- Holds an angle sensor on the outside of a dumper's skip, to report how far it is tipped.
- Sensor: base 70 x 40 mm, its corners rounded to 8 mm, with a 4 mm flange. Datum is its centre; two M5 x 10 screws sit 27 mm either side along its length.
- Skip wall: flat 4 mm steel. Soil and gravel slide along its inner face, so it may not be pierced.
- The sensor weighs 110 g. It must sit flat and not shift when stones hit the skip.
- Rain, mud and vibration.
- 150 a year.

Since the wall can't be drilled through, the threads need metal of their own. The screws pass 4 mm of flange and reach 6 mm further, so an 8 mm plate gives them full depth and keeps their tips 2 mm off the wall.

The pad is S235, welded to the skip. At 72 x 42 mm it shows 1 mm round the sensor's base and supports all of it. The corners have an 8 mm radius. Two M5 threads, 54 mm apart, are the only other features.

A laser cuts the outline and both holes in one go. A folded bracket would also hold the sensor off the wall, but it could flex and disturb the angle that the sensor reads.

CAD program (CadQuery, mm):

```python
"""Sensor pad."""

import cadquery as cq

SIDES = (-1, 1)

ATTITUDE = (70, 40, 18)
ATTITUDE_SCREWS, SENSOR_PAD_T = [(s * 27, 0) for s in SIDES], 8

result = (
    cq.Workplane("XY")
    .rect(ATTITUDE[0] + 2, ATTITUDE[1] + 2)
    .extrude(-SENSOR_PAD_T)
    .edges("|Z")
    .fillet(8)
    .pushPoints(ATTITUDE_SCREWS)
    .circle(5 / 2)
    .cutThruAll()
)
```
